Cartons swing past the sloping control panel of a palletising robot, so its touchscreen has to sit at least 30 mm below the surface, and this piece holds it there. The panel is 2 mm steel with an opening of 270 × 310 mm; the screen's front is 236 × 290 mm and 10 mm thick, its body behind is 204 × 248 mm, and four M4 threads in its back lie at the corners of a 206 × 276 mm rectangle, all on the opening's centre. Splashes mustn't get into the cabinet round the piece. Make 150 a year.

A sunk screen needs a box with a floor to screw to and walls up to the panel. I fold it from one 2 mm DC01 blank, the panel's own material and thickness, so the two weld together and take one powder coat. The weld round the opening, the welded corners and a foam seal under the screen keep splashes out. Walls no longer than their bends would stop 2 mm short of each inner corner and leave a slit 2.8 mm wide, too much to weld soundly in 2 mm sheet. So each wall runs on by 1.8 mm at both ends, above the bends, which narrows the slit to 0.3 mm. The hole that stays between the bends at the foot of each corner, at most 2.8 mm wide, is filled with weld. If the screen lay bare on the floor, water could run under its front and through the window. So a self-adhesive frame of 2 mm closed-cell foam is stuck on the floor after painting, 236 × 290 mm outside and 206 × 250 mm inside, with a hole for each screw.

Inside, the well measures 270 × 310 mm, so its walls continue the edges of the opening. That leaves 17 and 10 mm round the screen. The walls are 45 mm deep. Less the 2 mm floor, the 2 mm foam and the 10 mm screen front, the screen's front lies 31 mm under the panel's lower face and 33 mm under its surface, even with the foam unsqueezed.

The floor has a 206 × 250 mm window, 1 mm clear of the screen's body all round. The remaining rim backs the screen's front, with four 4.5 mm holes for screws from behind.

CAD program (CadQuery, mm):

```python
"""Screen well. z = 0 is the floor's underside, on the opening's centre; the walls rise to the panel's lower face at z = 45.
The corners are welded shut down to the floor, and the screen lies on 2 mm foam."""

import cadquery as cq

SHEET = 2
BEND_R = 2
WELL = (270, 310, 45)
SCREEN = (236, 290)
CORNER_GAP = 0.2  # from a wall's end to the inner corner
CLEAR = {4: 4.5}

x, y, low = WELL[0] / 2, WELL[1] / 2, SHEET + BEND_R


def channel(plane, half, length):
    """The floor with two opposite sides folded up, their inner faces at +-half."""
    return (
        cq.Workplane(plane)
        .moveTo(-half - SHEET, WELL[2])
        .lineTo(-half - SHEET, low)
        .tangentArcPoint((-half + BEND_R, 0), relative=False)
        .lineTo(half - BEND_R, 0)
        .tangentArcPoint((half + SHEET, low), relative=False)
        .lineTo(half + SHEET, WELL[2])
        .lineTo(half, WELL[2])
        .lineTo(half, low)
        .tangentArcPoint((half - BEND_R, SHEET), relative=False)
        .lineTo(-half + BEND_R, SHEET)
        .tangentArcPoint((-half, low), relative=False)
        .lineTo(-half, WELL[2])
        .close()
        .extrude(length / 2, both=True)
    )


well = channel("XZ", x, WELL[1] - 2 * BEND_R).union(channel("YZ", y, WELL[0] - 2 * BEND_R))

# above the bends the walls run on toward the corners, to be welded there
side_walls = (
    cq.Workplane("XY", origin=(0, 0, low))
    .rarray(WELL[0] + SHEET, 1, 2, 1)
    .rect(SHEET, WELL[1] - 2 * CORNER_GAP)
    .extrude(WELL[2] - low)
)
end_walls = (
    cq.Workplane("XY", origin=(0, 0, low))
    .rarray(1, WELL[1] + SHEET, 1, 2)
    .rect(WELL[0] - 2 * CORNER_GAP, SHEET)
    .extrude(WELL[2] - low)
)
well = well.union(side_walls).union(end_walls)

opening = (
    cq.Workplane("XY")
    .rect(SCREEN[0] - 30, SCREEN[1] - 40)
    .extrude(SHEET)
    .edges("|Z")
    .fillet(3)
)
screen_screws = (
    cq.Workplane("XY", origin=(0, 0, -1))
    .rarray(SCREEN[0] - 30, SCREEN[1] - 14, 2, 2)
    .circle(CLEAR[4] / 2)
    .extrude(SHEET + 2)
)
well = well.cut(opening).cut(screen_screws)

result = well
```
